- Holds leg cables where they enter the base of a moving platform, so that their constant flexing above never reaches the plugs inside.
- It sits under a flat lid, across a slot 10 mm wide. Two M3 threaded inserts lie 18 mm apart, centred on the slot, one on each side of it.
- It takes up to two cables, Ø3.2 mm with a soft jacket, running straight down through the slot.
- The cables already have plugs on both ends, so they can't be threaded through a closed hole.
- Load: light tugs by hand and the cable's own flexing.
- The screws are M3 × 8, and the inserts want about 4 mm of thread engaged.
- 80 a year.

Because the plugs are already fitted, each cable has to go in from the side. The grip is a small bridge, 9 × 26 × 4 mm, with a round notch in each long edge. The notches are Ø3.0, so they squeeze the Ø3.2 jacket by 0.2 mm. Their centres lie 3.5 mm from the middle, which leaves a mouth about 2.2 mm wide. The cable is pushed through it and stays.

Between the notches 4 mm of material is left. The two Ø3.4 screw holes are 18 mm apart, and the 4 mm thickness leaves 4 mm of an M3 × 8 screw for the insert.

It is printed flat in PETG. The notches then stand upright and come out round without support.

CAD program (FreeCAD, mm):

```python
"""Cable grip. A bridge under a cable slot, with a keyhole in each side that a cable is pushed into."""

import FreeCAD as App
import Part
from FreeCAD import Vector

CABLE_D, CABLE_GRIP = 3.2, 0.2  # the leg cable, and how much its grips squeeze it
GRIP_W = 9
GRIP_L = 26
GRIP_T = 4
GRIP_KEYHOLES = (-3.5, 3.5)
GRIP_HOLES = [(0, -9), (0, 9)]
M3_CLEAR = 3.4

grip = Part.makeBox(GRIP_W, GRIP_L, GRIP_T, Vector(-GRIP_W / 2, -GRIP_L / 2, -GRIP_T))
grip = grip.makeFillet(2, [e for e in grip.Edges if e.BoundBox.ZLength > GRIP_T / 2])

for x, y in GRIP_HOLES:
    grip = grip.cut(Part.makeCylinder(M3_CLEAR / 2, GRIP_T, Vector(x, y, -GRIP_T)))

for x in GRIP_KEYHOLES:
    keyhole = Part.makeCylinder((CABLE_D - CABLE_GRIP) / 2, GRIP_T, Vector(abs(x), 0, -GRIP_T))
    if x < 0:  # turned, so that the cylinder's seam is on the open side
        keyhole = keyhole.rotated(Vector(0, 0, 0), Vector(0, 0, 1), 180)
    grip = grip.cut(keyhole)

result = grip
Part.show(result)
```
